- A mobile robot has a horizontal slot round its base, 51 mm high, between an upper and a lower row of skirts. This part gives the slot a raised, smooth face in the middle of each end.
- Behind it stands a flat 3 mm steel wall, the datum. The part is fixed to that wall for good.
- Sideways it ends in line with the skirts' seams, at 187 mm either side of the middle.
- A safety scanner's axis stands 33 mm in front of the wall, 388 mm to one side. It must see along the whole end, so nothing may reach its line of sight.
- No load beyond knocks from shoes and totes; indoors.
- Two per robot, 100 a year.

The face must stand out from the wall, yet stay well behind the scanner's line 33 mm in front of it. I set it 12 mm proud, which leaves 21 mm.

It's a shallow tray in 1.5 mm S235, the same steel as the wall, so it can be welded on along its two ends. Two 45° bends form the flanks. They run from a flat face about 352 mm long down to the wall at the seams, and leave no square edge for a shoe or a tote to catch.

The strip is 49 mm high, which leaves 1 mm to the skirts above and below, so they can be fitted and removed without scraping it. Laser and press brake make it without any special tool.

The part in CadQuery (millimetres):

```python
"""Slot cover. y = 0 is the robot's middle: the wall's outer face is y = -467, and the cover stands out from it toward -y.
x = 0 is the middle of the end, and z = 0 the middle of the strip's height, with z up."""

import math
import cadquery as cq

END_X = 187
SLOT_Z = 137
UPPER_Z = 188
CORE_Y = 467
COVER_T, COVER_PROUD, COVER_GAP = 1.5, 12, 1  # in the slot, between the corner skirts' seams

lean = COVER_T * math.sqrt(0.5)
root, face = -CORE_Y - lean, -CORE_Y - COVER_PROUD
bend_x = END_X - root + face
inner_x, inner_y = bend_x - COVER_T * math.tan(math.radians(22.5)), face + COVER_T

h = UPPER_Z - SLOT_Z - 2 * COVER_GAP
cover = (
    cq.Workplane("XY")
    .polyline([
        (-END_X, root), (-bend_x, face), (bend_x, face), (END_X, root),
        (END_X - lean, root + lean), (inner_x, inner_y), (-inner_x, inner_y), (-END_X + lean, root + lean),
    ])
    .close()
    .extrude(h / 2, both=True)
)
# the bends: outer radius twice the sheet, inner radius one sheet
cover = cover.edges("|Z").filter(lambda e: abs(e.Center().y - face) < 0.01).fillet(2 * COVER_T)
cover = cover.edges("|Z").filter(lambda e: abs(e.Center().y - inner_y) < 0.01).fillet(COVER_T)

result = cover
```
